Design the seal between the removable front cover and the case of a battery module that may stand outside under the eaves. It must reach IP65 and survive the cover being taken off for service.

Datum: the module's middle (x) and floor (z), seen from the front, in mm.

- Two flat coated steel faces, held 3.5 apart by spacers 7 across.
- Case opening: x = -215.5 to 247.5, z = 42.5 to 475.5.
- Flat land on both faces: out to about x = -265 and 265, down to z = 21 and up to 489, but only to 486 left of x = -217.
- Spacers, with the cover's screws inside: x = -225 and 257, z = 35, 177, 319 and 461. There are none along the top and bottom.
- Two hanging pins, 4 thick: x = -228 and 260, z = 435. Each passes a keyhole in the case, 7.6 wide, with its wide part centred 2.5 above the pin.

We build 10,000 modules a year, with one seal each.

Closed-cell EPDM foam suits a wide, lightly clamped joint outdoors, as it closes at low pressure and does not soak up water. It is 5 mm thick and is squeezed to 3.5, which is 1.5 / 5 = 30%.

A steel-rule die cuts it as one ring, so there is no butt joint to leak. Adhesive on one face keeps it on the cover when that comes off.

The sides and the bottom are 16 mm wide. The spacers stand in the middle of the side runs, in 7 mm holes, with 4.5 mm of foam on either side. The pins sit 3 mm further out, so 7.2 mm of foam still seals inside their keyholes. The top run is 11.5 mm, as the land there is only about 14; at the upper left corner about 9.5 mm of it bears. The inner edge stays 1 to 1.5 mm back from the opening.

Between the corner screws the steel can bow and the squeeze will be lower, so the top and bottom runs need a spray test.

The part in CadQuery (millimetres):

```python
"""Cover gasket, seen from the front: X is the brief's x, Y is its z, and the middle of the foam's thickness lies on Z = 0."""

import cadquery as cq

HEIGHT = 490
CASE_X, CASE_W = 16, 466  # off centre, which leaves more room for cables on the left of the case
CASE_LEFT, CASE_RIGHT = CASE_X - CASE_W / 2, CASE_X + CASE_W / 2
CASE_FLOOR = 41  # clears the handles of a module below
GASKET_FREE = 5
GASKET_W = 16
GASKET_TOP = HEIGHT - 2
GASKET_OUTER_R = 8
GASKET_INNER_R = 3
OPENING_TOP = HEIGHT - 14.5
LID_SCREWS = [(x, z) for x in (CASE_LEFT - GASKET_W / 2, CASE_RIGHT + GASKET_W / 2) for z in (35, 177, 319, 461)]  # all beside the opening
LID_PINS = [(CASE_X + s * (CASE_W / 2 + 11), 435) for s in (-1, 1)]  # the unscrewed cover hangs on them
LID_PIN = (4, 10)
SPACER_D = 7


def span(x0, x1, y0, y1, r):
    """A rounded plate between its edges, as thick as the gasket."""
    return (
        cq.Workplane("XY", origin=((x0 + x1) / 2, (y0 + y1) / 2, 0))
        .box(x1 - x0, y1 - y0, GASKET_FREE)
        .edges("|Z")
        .fillet(r)
    )


gasket = (
    span(CASE_LEFT - GASKET_W, CASE_RIGHT + GASKET_W, CASE_FLOOR - GASKET_W, GASKET_TOP, GASKET_OUTER_R)
    .cut(span(CASE_LEFT, CASE_RIGHT, CASE_FLOOR, OPENING_TOP + 1, GASKET_INNER_R))
    .faces(">Z")
    .workplane(origin=(0, 0, 0))
    .pushPoints(LID_SCREWS)
    .hole(SPACER_D)
    .pushPoints(LID_PINS)
    .hole(LID_PIN[0])
)

result = gasket
```
